Front half of a toy robot's body; 100,000 a year. Datum: x from the middle, y backwards from the seam, z from the floor, in mm.
- Back half: meets it at y 0. Six 2.3 mm screws arrive at (x, z) ±11.3, 130.8; ±29.5, 96.6; ±11, 65.3, their tubes ending at y -10.
- Arms: axis y 0, z 127.5; stubs 11 across, flanges 16.4 across at x ±25.2 to 27.2. A lug, 10 wide, hangs 9 to 15 below the axis and must stop at 18° with 26 N.
- Hip bearings: plates at x ±20.3 to 24 about y -1.5, z 76; 55 N up on each.
- Thighs: beyond x ±24.3, up to z 87.3, swinging 8°.
- Rocker: turns about y at x 0, z 76, between y -15.5 and -8.5.
- Circuit board: front face y -15, holes at ±20.5, 97.5 and 0, 124.5.
- Neck: 22 x 16 at z 138 to 140.
- Slide switch in the back half: inner end of its body y 18.1, at -28, 108, pushed by a finger. Three pins, at z 103.3, 108 and 112.7, stand 2.5 out of that end.
- A chest window for light and infrared.
- Children drop it.

Most things in the body hang on this piece, so it is one ABS moulding, drawn along y, with a 1.7 mm wall, 1.5 mm at the cut-away flanks. As drawn, though, the raised plates are solid: the wall is 2.7 mm behind the belt and belly plate and 3.7 mm behind the hip shields, which will show sink marks and slow the cooling. Before the mould is cut, the inside must be hollowed along y behind these plates to about 1.7 mm, with no less than 1.1 mm left under the grooves. Behind the belt this takes away the foot of the tongue at the sides, z 91.5 to 100, so that stretch must be left out; the one from z 107 to 119 still lines up the sides. The screws enter bosses 4.6 mm across with 1.85 mm pilots. Three more bosses carry the board.

Arms and hip bearings are trapped at the seam, so this half has half of each seat. Ribs cradle the stubs, and stops cut to 18 degrees meet the flank of the lug face to face. Hooked lips hold the hip plates in the wall. The flanks are cut away up to z 89, which clears the thighs.

The rocker turns on a 5.6 mm post, braced by an upright rib. A longer post crosses the seam, passes between the two lower pins of the switch and ends 0.1 mm short of its body, so that a finger cannot push it in.

The window's frame has four pads with notches, on which the pegs of a lens can be staked. Outside, a belt groove 0.55 mm deep and raised plates break up the large surface. A tongue along parts of the rim lines up the back half.

The model, in CadQuery:

```python
"""Torso front."""

import math
import cadquery as cq


def centred(*rows):
    return tuple((z, -half_width, half_width, *rest) for z, half_width, *rest in rows)


def paired(*points):
    """An outline from its half on the +x side."""
    return (*points, *((-p[0], *p[1:]) for p in reversed(points) if p[0]))


def polar(centre, radius, angle):
    return centre[0] + radius * math.cos(math.radians(angle)), centre[1] + radius * math.sin(math.radians(angle))


def bearing(a, b):
    return math.degrees(math.atan2(b[1] - a[1], b[0] - a[0]))


SIDES = (1, -1)  # left, right
FRONT, BACK = -1, 1
WALL, RIB, PLAY, CREASE, CREASE_DEPTH = 1.5, 1.2, 0.2, 1.2, 0.45
SKIN_DRAFT = 1.5
DRAFT = 0.7
LEAST_DRAFT = 0.55
SHUT_OFF = 4
COVE = WALL / 2
FAR = 60  # further than any shell is deep
PILOT_D = 1.85
BOSS_D = 4.6
PILOT_DEPTH = 8.5
SHELL_JOINT = -10  # where the tubes of a back shell meet the bosses of a front shell
LIP_AT = 0.75
LIP_T = 0.7
LIP_H = 0.8
PEG_D = 1.8
PEG_PAD_D = 4.6
LENS_RIM = 2.6
NECK_W = 22
NECK_DEPTH = 8
TORSO = centred((57, 5, 4, 4, 0.6), (58.5, 14, 12, 12, 0.62), (63, 23.5, 21, 20, 0.66), (71, 30, 27.5, 25, 0.7), (82, 35, 31.3, 28, 0.72),
                (94, 37, 32.5, 29, 0.75), (106, 36, 32.3, 29, 0.78), (118, 33.2, 31, 28.5, 0.8), (129, 32, 26, 26, 0.8),
                (136, 29.5, 20.5, 22, 0.75), (140, 23, 15, 16, 0.7))
TORSO_WALL, GROOVE, PLATING = 1.7, 0.55, 1
PELVIS_X, PELVIS_Z = 24.1, 89
TORSO_SCREWS = [(s * x, z) for x, z in ((11.3, 130.8), (29.5, 96.6), (11, 65.3)) for s in SIDES]
TORSO_SEAM = (14.5, 26, 136.3, 141), (28, 40, 107, 119), (33, 40, 91.5, 100), (2, 17, 55, 62)
CHEST_LENS = paired((22.5, 108.3, 6), (30, 119.5, 4), (24, 131.3, 5), (10.3, 130.3, 2.5), (7.3, 123.3, 2.5))
CHEST_PEGS = [(s * x, z, way) for x, z, way in ((17.5, 129.4, 270), (14, 109.8, 90)) for s in SIDES]
CHEST_EDGE = ((44, 107), (17.4, 101.3), (14.2, 104.7))
BELT_TOP = ((44, 103), (17, 96), (13, 100.7))
BELLY = paired((9.5, 66.5), (14, 62.5), (26, 62.5), (26, 88), (44, 97.5), *BELT_TOP)
HIP_SHIELD = ((27, 85.5), (19, 82), (17.5, 72), (27, 68.5))
COLLAR = paired((7.5, 131.3), (12.8, 143))
PACK_Y = 30.5
SWITCH = (-28, 108)
SWITCH_Y = 24.5
SWITCH_BODY = (6.7, 12.7, 6.4)
SWITCH_PITCH = 4.7
BOARD_Y = -15
BOARD_Z = 110.5
BOARD_HOLES = [(-20.5, -13), (20.5, -13), (0, 14)]
SHOULDER_Z = 127.5
BALL_FLAT = 33.8
ARM_STUB_D = 11
ARM_FLANGE_X = (25.2, 27.2)
ARM_PLAY = 0.15
ARM_LUG_W = 10
ARM_LUG_R = (9.2, 15)
ARM_SWING = 18
HIP = (-1.5, 76)
HIP_SCREW = (-12, HIP[1])
HIP_PAD_H, SEAM_AT = 8.7, -HIP[0]  # the pad is highest at the torso's seam, and falls from there by the shut-off
HIP_PAD_TOP = (-14.5, 4.7), *((y, HIP_PAD_H - abs(y - SEAM_AT) * math.tan(math.radians(SHUT_OFF))) for y in (-5, SEAM_AT, 5)), (13, 4)
HIP_PAD = (*((y, -z) for y, z in HIP_PAD_TOP), *HIP_PAD_TOP[::-1])
HIP_RIM = ((-15.6, -5.5), (-6, -10.6), (6.5, -10.6), (14.6, -5.5), (14.6, 5.5), (6.5, 10.6), (-6, 10.6), (-15.6, 5.5))
HIP_PLATE_X = (20.3, 22.3, 24)
HIP_LIP_T = 1.8
HIP_LIP_H = 3.5
ROCKER_W = 7
ROCKER_POST_D = 5.6
ROCKER_Y = (HIP_SCREW[0] - ROCKER_W / 2, HIP_SCREW[0] + ROCKER_W / 2)
ROCKER_POST_END = ROCKER_Y[1] + PLAY


def spot(axis, u, v, w):
    """The point w along an axis, at u, v across it: (y, z) across x, (x, z) across y, (x, y) across z."""
    return cq.Vector(*{"x": (w, u, v), "y": (u, w, v), "z": (u, v, w)}[axis])


def rect(u0, u1, v0, v1, r=0):
    return tuple((u, v, r) for u, v in ((u0, v0), (u1, v0), (u1, v1), (u0, v1)))


def moved(outline, du=0.0, dv=0.0, flip=1, turn=0):
    return tuple((*polar((du, dv), math.hypot(*p[:2]), bearing((0, 0), (flip * p[0], p[1])) + turn), *p[2:]) for p in outline)


def grown(outline, by):
    """An outline (corners u, v and radius) moved outward all round."""
    corners = [cq.Vector(p[0], p[1], 0) for p in outline]
    hand = math.copysign(1, sum(a.cross(b).z for a, b in zip(corners, corners[1:] + corners[:1])))
    out = []
    for k, p in enumerate(outline):
        before, after = (corners[k] - corners[k - 1]).normalized(), (corners[(k + 1) % len(corners)] - corners[k]).normalized()
        corner = corners[k] + cq.Vector(before.y + after.y, -before.x - after.x, 0) * (hand * by / (1 + before.dot(after)))
        radius = p[2] if len(p) > 2 else 0
        out.append((corner.x, corner.y, radius and max(radius + by * math.copysign(1, hand * before.cross(after).z), 0.3)))
    return tuple(out)


def wire(axis, outline, w):
    """A closed outline of lines and corner arcs, at w along the axis."""
    corners, runs = [spot(axis, *p[:2], w) for p in outline], []
    for k, p in enumerate(outline):
        here, radius = corners[k], p[2] if len(p) > 2 else 0
        if not radius:
            runs.append([here])
            continue
        back, on = corners[k - 1] - here, corners[(k + 1) % len(corners)] - here
        angle = back.getAngle(on) / 2
        reach = min(radius / math.tan(angle), 0.49 * back.Length, 0.49 * on.Length)
        back, on = back.normalized(), on.normalized()
        crown = (back + on).normalized() * (reach * (1 - math.sin(angle)) / math.cos(angle))
        runs.append([here + back * reach, here + crown, here + on * reach])
    edges = []
    for run, following in zip(runs, runs[1:] + runs[:1]):
        if len(run) > 1:
            edges.append(cq.Edge.makeThreePointArc(*run))
        edges.append(cq.Edge.makeLine(run[-1], following[0]))
    return cq.Wire.assembleEdges(edges)


def prism(axis, outline, start, end, draft=0.0):
    """An outline drawn along an axis from start to end; with a positive draft it widens on the way."""
    if not draft:
        return cq.Solid.extrudeLinear(wire(axis, outline, start), [], spot(axis, 0, 0, end - start))
    wide = grown(outline, abs(end - start) * math.tan(math.radians(draft)))
    return cq.Solid.makeLoft([wire(axis, outline, start), wire(axis, wide, end)], True)


def barrel(axis, at, d, start, end, draft=0.0):
    """A round boss, pin or hole along an axis, d across at its start."""
    length, base, way = abs(end - start), spot(axis, *at, start), spot(axis, 0, 0, end - start)
    if not draft:
        return cq.Solid.makeCylinder(d / 2, length, base, way)
    return cq.Solid.makeCone(d / 2, d / 2 + length * math.tan(math.radians(draft)), length, base, way)


def peg(at, d, tip, root, draft=0.0, lead=0.3):
    """A pin along y that is d across at its chamfered tip."""
    way = math.copysign(1, root - tip)
    profile = [(tip, 0), (tip, lead - d / 2), (tip + way * lead, -d / 2),
               (root, -d / 2 - abs(root - tip) * math.tan(math.radians(draft))), (root, 0)]
    return cq.Workplane("YZ", origin=(at[0], 0, at[1])).polyline(profile).close().revolve(360, (0, 0, 0), (1, 0, 0)).val()


def less(shape, *tools):
    return shape.cut(*tools).clean()


def common(shape, tool):
    return shape.intersect(tool).clean()


def group(*shapes):
    return cq.Workplane("XY").newObject(list(shapes))


def screw_boss(at, joint):
    return barrel("y", at, BOSS_D, joint, joint - FAR / 2, DRAFT)


def pilot(at, joint, depth=PILOT_DEPTH):
    return barrel("y", at, PILOT_D, joint, joint - depth, -LEAST_DRAFT)


def stations(rows, grow):
    """Rows at even steps on curves that never overshoot the given ones, moved out by grow; the last figure is how far the skin looks up."""
    steps = [math.hypot(b[0] - a[0], max(abs(v - u) for u, v in zip(a[1:5], b[1:5]))) for a, b in zip(rows, rows[1:])]
    rates = [[(v - u) / h for u, v in zip(a, b)] for a, b, h in zip(rows, rows[1:], steps)]
    slopes = [rates[0], *([2 * p * q / (p + q) if p * q > 0 else 0 for p, q in zip(a, b)] for a, b in zip(rates, rates[1:])), rates[-1]]

    def row(s):
        k = 0
        while k < len(steps) - 1 and s > steps[k]:
            s, k = s - steps[k], k + 1
        t, h = s / steps[k], steps[k]
        return [(1 + 2 * t) * (1 - t) ** 2 * a + t * (1 - t) ** 2 * h * p + t * t * (3 - 2 * t) * b + t * t * (t - 1) * h * q
                for a, b, p, q in zip(rows[k], rows[k + 1], slopes[k], slopes[k + 1])]

    count, out = len(rows) + 4, []
    for i in range(count):
        s = i * sum(steps) / (count - 1)
        here, below, above = row(s), row(max(s - 2, 0)), row(min(s + 2, sum(steps)))
        flare = [way * (b - a) / (above[0] - below[0]) for way, a, b in zip((-1, 1, 1, 1), below[1:5], above[1:5])]
        up = -math.sin(math.atan(sum(flare) / 4))
        sizes = [v + way * grow * (f * up + math.hypot(1, f)) for way, v, f in zip((-1, 1, 1, 1), here[1:5], flare)]
        out.append((here[0] + grow * up, *sizes, here[5], up))
    return out


def section(h, a0, a1, depth, full, up, tilt):
    """Half an outline at height h, from a0 to a1 on the parting and depth off it. It leans in by the draft."""
    middle, reach, lean = (a0 + a1) / 2, (a1 - a0) / 2, abs(depth) * math.tan(math.radians(SKIN_DRAFT))
    narrow, corner = lean * math.sqrt(1 - up * up), 0.5 + 0.375 * full

    def point(a, d):
        return cq.Vector(middle + a * (reach - narrow * d), d * depth, h - tilt * lean * d)

    points = [point(1, 0), point(corner, corner), point(0, 1), point(-corner, corner), point(-1, 0)]
    ways = [cq.Vector(-narrow, way * depth, -way * tilt * lean) * (1.5 * full) for way in (1, -1)]
    return cq.Edge.makeSpline(points, tangents=ways, parameters=[0.0, 1.0, 2.0, 3.0, 4.0], scale=False)


def half(rows, side, grow=0.0):
    """One half of a smooth body along z, on one side of the parting y = 0.
    Rows: z, from x, to x, depth toward -y, depth toward +y, fullness (0.55 an ellipse, 0.9 nearly square)."""
    wires, laid = [], stations(rows, grow)
    for k, (h, a0, a1, front, back, full, up) in enumerate(laid):
        tilt = -1 if k == 0 else 1 if k == len(laid) - 1 else up
        arc = section(h, a0, a1, back if side > 0 else -front, full, up, tilt)
        wires.append(cq.Wire.assembleEdges([arc, cq.Edge.makeLine(arc.endPoint(), arc.startPoint())]))
    return cq.Solid.makeLoft(wires)


def crease(axis, outline, start, end, skin):
    """The groove that runs round a raised plate, down to the given skin."""
    return less(prism(axis, grown(outline, CREASE), start, end), prism(axis, grown(outline, -0.8), start, end), skin)


def rim(rows, grow):
    """The rim of a body on y = 0, moved outward by grow."""
    return min(half(rows, BACK, grow).Faces(), key=lambda f: f.Center().y).outerWire()


def lip(rows, stretches):
    """The tongue that stands on the rim of a front half along these stretches."""
    start, end = -0.3, LIP_H
    band = less(*(cq.Solid.extrudeLinear(rim(rows, -by).moved(cq.Location((0, start, 0))), [], cq.Vector(0, end - start, 0))
                  for by in (LIP_AT, LIP_AT + LIP_T)))
    return [solid for stretch in stretches for solid in common(band, prism("y", rect(*stretch), -1, 3)).Solids()]


def both_sides(stretches):
    return [(s * x0, s * x1, z0, z1) for x0, x1, z0, z1 in stretches for s in SIDES]


def skin_y(rows, x, z, grow=0.0):
    """Where the front of a smooth body lies."""
    ray = cq.Edge.makeLine(cq.Vector(x, -FAR, z), cq.Vector(x, -5, z))
    return min(v.Y for v in ray.intersect(half(rows, FRONT, grow)).Vertices())


def peg_end(rows, x, z):
    """The flat inside a front shell on which a peg of a lens is staked."""
    return round(skin_y(rows, x, z, -WALL) + 2, 1)


def peg_pads(rows, pegs):
    return [barrel("y", (x, z), PEG_PAD_D, peg_end(rows, x, z), -45, DRAFT) for x, z, _ in pegs]


def peg_notches(rows, pegs, draft=1):
    r = PEG_D / 2 + 0.1
    return [prism("y", moved(rect(-r, 3 * r, -r, r, 0.9), x, z, turn=way), peg_end(rows, x, z) + 0.5, -45, draft) for x, z, way in pegs]


def hip_cutouts(grow=0.0):
    return [prism("y", rect(s * (PELVIS_X - grow), s * 50, 50, PELVIS_Z + grow, COVE + grow), 1, -40, LEAST_DRAFT) for s in SIDES]


def torso_notches():
    """Openings across the seam: the neck, the shoulder bearings and the seats of the hip plates."""
    pad = moved(grown(HIP_PAD, 0.1), *HIP)

    def wedge(x):
        return prism("y", rect(-x, x, 50, 150), 1, -20, -SHUT_OFF)  # their ends lean as their edges do

    return [prism("y", rect(-NECK_W / 2 - 0.2, NECK_W / 2 + 0.2, 137, 143), 1, -NECK_DEPTH - 0.15, -SHUT_OFF),
            *(common(barrel("x", (0, SHOULDER_Z), ARM_STUB_D + 2 * ARM_PLAY, s * 26, s * 37), wedge(36)) for s in SIDES),
            *(common(prism("x", pad, s * (HIP_PLATE_X[0] + 0.5), s * (PELVIS_X + 2)), wedge(PELVIS_X + 1.5)) for s in SIDES)]


def drum(at, d, x0, x1):
    """Half of a round flange about x, its ends drafted."""
    return common(barrel("x", at, d, x0, x1), prism("y", rect(x0, x1, at[1] - d, at[1] + d), 0, -d, -DRAFT))


def torso_skin():
    """Body with its belt and belly plate, the groove over the belt, and the rings that the arms bear on."""
    shields = [moved(HIP_SHIELD, flip=s) for s in SIDES]
    belt_groove = prism("y", paired(*BELT_TOP[::-1], *CHEST_EDGE), 1, -40, DRAFT)
    return (
        cq.Workplane(obj=half(TORSO, FRONT))
        .cut(group(less(belt_groove, half(TORSO, FRONT, -GROOVE))))
        .union(group(common(half(TORSO, FRONT, PLATING), prism("y", grown(BELLY, 0.3), 0, -40, -DRAFT))))
        .cut(group(less(prism("y", COLLAR, -8, -40, DRAFT), half(TORSO, FRONT, -CREASE_DEPTH))))
        .cut(group(*(crease("y", shield, -5, -40, half(TORSO, FRONT, PLATING - GROOVE)) for shield in shields)))
        .union(group(*(common(half(TORSO, FRONT, 2 * PLATING), prism("y", shield, -5, -40, -DRAFT)) for shield in shields)))
        .union(group(*(drum((0, SHOULDER_Z), ARM_STUB_D + 4, s * 26, s * (BALL_FLAT - ARM_PLAY)) for s in SIDES)))
    )


def torso_ribs():
    """Cradles for the stubs of the arms, stops that meet the flanks of their lugs, and lips that keep the hip plates in their seats"""
    flank = moved(rect(ARM_LUG_W / 2, FAR, -FAR / 2, 0), 0, SHOULDER_Z, turn=ARM_SWING)
    x, z = ARM_FLANGE_X[0] + 1, min(z for _, z, _ in moved(rect(0, ARM_LUG_W / 2, -ARM_LUG_R[1], 0), 0, SHOULDER_Z, turn=ARM_SWING)[1:])
    stop = ((x, z), (36, z), (36, z + 1.4), (x + 2, z + 1.4), (x + 2, z + 3.4), (x, z + 3.4))
    face, edge = HIP_PLATE_X[0] - 0.15, max(z for _, z in HIP_RIM) + 0.15
    ribs = [rect(ARM_FLANGE_X[1] + ARM_PLAY, 36, SHOULDER_Z + z - 0.7, SHOULDER_Z + z + 0.7) for z in (-5.9, 0, 5.9)]
    for way, back in ((1, edge + HIP_LIP_T), (-1, edge + 6)):
        hook = ((face - HIP_LIP_T, edge - HIP_LIP_H), (face, edge - HIP_LIP_H), (face, edge), (PELVIS_X, edge), (PELVIS_X, back),
                (face - HIP_LIP_T, back))
        ribs.append(tuple((x, HIP[1] + way * z) for x, z in hook))
    return [*(prism("y", moved(outline, flip=s), 0, -33, LEAST_DRAFT) for outline in ribs for s in SIDES),
            *(common(prism("y", moved(stop, flip=s), 0, -33, LEAST_DRAFT), prism("x", moved(flank, flip=FRONT), -FAR, FAR)) for s in SIDES)]


holes, prop = [(x, BOARD_Z + z) for x, z in BOARD_HOLES], (SWITCH[0] + 0.6, SWITCH[1] - SWITCH_PITCH / 2)
post = peg(prop, 3.2, SWITCH_Y - SWITCH_BODY[2] - 0.1, -26, LEAST_DRAFT)  # backs the switch against a finger
inside = [*(screw_boss(at, SHELL_JOINT) for at in TORSO_SCREWS), *(screw_boss(at, BOARD_Y) for at in holes),
          barrel("y", (0, HIP[1]), ROCKER_POST_D, ROCKER_POST_END, -40, LEAST_DRAFT),
          prism("y", rect(-RIB / 2, RIB / 2, HIP[1] - 6, HIP[1] + 6), ROCKER_Y[0] - PLAY, -40, DRAFT),
          post, prism("y", rect(-38, prop[0], prop[1] - 0.5, prop[1] + 0.5), -0.5, -26, LEAST_DRAFT),
          *torso_ribs(), *peg_pads(TORSO, CHEST_PEGS)]
torso = (
    torso_skin()
    .cut(group(*hip_cutouts()))
    .cut(group(less(half(TORSO, FRONT, -TORSO_WALL), *hip_cutouts(WALL), *inside)))
    .union(group(*lip(TORSO, both_sides(TORSO_SEAM)), common(post, prism("y", rect(-38, 0, 90, 120), -0.4, PACK_Y))))
    .cut(group(*torso_notches(), prism("y", grown(CHEST_LENS, -LENS_RIM), -17, -40, DRAFT)))
    .cut(group(*(pilot(at, SHELL_JOINT) for at in TORSO_SCREWS), *(pilot(at, BOARD_Y) for at in holes),
               pilot((0, HIP[1]), ROCKER_POST_END, 19), *peg_notches(TORSO, CHEST_PEGS)))
)

result = torso
```
